In the oil damper of a prosthetic knee, this seat meters the oil at one end and closes a check valve at the other. It is pressed into a 3.3 mm hole that narrows to 3.15 mm for its last 0.5 mm and ends at a shoulder, where the ball's 2.7 mm pocket begins. Taking the middle of the seat as datum, a 2.5 mm gallery to the oil store crosses there, and the ends lie 2.6 mm to either side. A tapered needle enters one end, by 1 mm in the extension valve and 1.1 mm in the flexion valve; at its widest setting it measures 1.43 or 1.44 mm at the mouth and should leave a gap of about 0.034 or 0.028 mm all round. A 2 mm steel ball rests on the other end. Both ends open to the same chamber, at up to 350 bar. 3,000 a year.

The metering gap is 0.034 mm at most, so the orifice must be round and clean: 1.5 mm, reamed last. Brass C360 cuts without burrs and beds to the steel ball. The pressure is the same at both ends, so its pushes on the end faces cancel, but it also presses the ball onto its mouth: 35 MPa x 1.77 mm² = 62 N, toward the needle. A press fit of 0.025 mm is enough to hold the seat: with 100 MPa between seat and hole and a friction of 0.1, its two lands, each 1.1 mm long, grip with about 230 N.

I make the two ends alike, so it can't be fitted the wrong way round. Each has a nose 3.06 mm across and 0.5 mm long; the inner one enters the narrow part of the hole, and its end face lands on the shoulder there, which sets the depth. The step behind it stays about 0.07 mm clear. Either mouth is a sharp edge that can meter the needle or seat the ball.

In the middle a groove 1.6 mm wide runs round the outside, with a 1 mm cross hole into the bore. Oil reaches the gallery through the groove whichever way the hole points, so the seat needs no aligning.

The part in CadQuery (millimetres):

```python
"""Valve seat."""

import cadquery as cq

PRESS = 0.025
VALVE_SEAT = 2.6
SEAT_D = 3.3
SEAT_VENT = 1
ORIFICE = 1.5
SEAT_NOSE = 0.5


def lathe(*points):
    """Half of a turned section, (radius, z)."""
    return cq.Workplane("XZ").polyline(points).close()


r, nose = (SEAT_D + PRESS) / 2, SEAT_D / 2 - 0.12
half = (
    (r - 0.35, 0.8),
    (r, 0.8),
    (r, VALVE_SEAT - SEAT_NOSE - 0.2),
    (nose, VALVE_SEAT - SEAT_NOSE),
    (nose, VALVE_SEAT),
    (ORIFICE / 2, VALVE_SEAT),
)
seat = lathe(*((x, -z) for x, z in half[::-1]), *half).revolve(360, (0, 0), (0, 1))
vent = cq.Workplane("YZ").circle(SEAT_VENT / 2).extrude(SEAT_D / 2, both=True)  # to the gallery

result = seat.cut(vent)
```
